A drone's spray tank is filled through a neck on its top, and the neck needs a thread for the cap.

Datum: the neck's flat top, z up.

- Tank: HDPE, 3 mm wall. The flat is 120 mm across, with a sawn hole of 112 mm.
- Cap: female thread 120 x 3 mm. Its skirt reaches 16.9 mm below the sealing face, and a soft ring gasket, 106 mm inside, seals there.
- A basket strainer hangs in the opening: rim 105.4 mm across and 2 mm thick, basket 101 mm across. It lifts out by hand and must not hold the cap off its gasket.
- The joint to the tank is permanent and must not leak with pesticides or liquid fertiliser.
- 300 a year.

Few glues hold on HDPE, so the piece is HDPE as well and is spin-welded to the tank. That asks for a round part with a flat shoulder. The shoulder runs from 111.8 to 120 mm across, which gives a weld ring 4 mm wide round the hole. A pilot of 111.8 mm, as long as the tank's wall is thick, centres it in the hole.

At 300 a year a threaded mould would not pay, so it is turned.

It stands 18 mm high, which leaves 1.1 mm between the cap's skirt and the tank, and the cap closes on its gasket first. A 2 mm chamfer starts the thread and leaves a sealing face 5 mm wide.

The bore is 106 mm for the top 3 mm and 102 mm below. On that ledge the strainer's 2 mm rim lies 1 mm under the sealing face.

The part in CadQuery (millimetres):

```python
"""Filler spigot."""

import cadquery as cq

THREAD_LEAD = 2
TANK_WALL = 3
NECK_THREAD = 120
NECK_H = 18
NECK_MOUTH = 112
NECK_BORE = 106
STRAINER_LEDGE = 2
STRAINER_SEAT = 3


def turn_profile(points):
    """A solid of revolution through (radius, height) points."""
    return cq.Workplane("XZ").polyline(points).close().revolve(360, (0, 0, 0), (0, 1, 0))


def spigot_bore(height, bore, ledge):
    """From the top down, over the strainer's ledge if it has one."""
    step = [(bore / 2, height - STRAINER_SEAT), (bore / 2 - ledge, height - STRAINER_SEAT)] if ledge else []
    return [(bore / 2, height), *step, (bore / 2 - ledge, -TANK_WALL)]


thread = NECK_THREAD
height = NECK_H
mouth = NECK_MOUTH
bore = NECK_BORE
ledge = STRAINER_LEDGE

r, pilot = thread / 2, mouth / 2 - 0.1
spigot = turn_profile([
    (pilot, -TANK_WALL),
    (pilot, 0),
    (r, 0),
    (r, height - THREAD_LEAD),
    (r - THREAD_LEAD, height),
    *spigot_bore(height, bore, ledge),
])

result = spigot
```
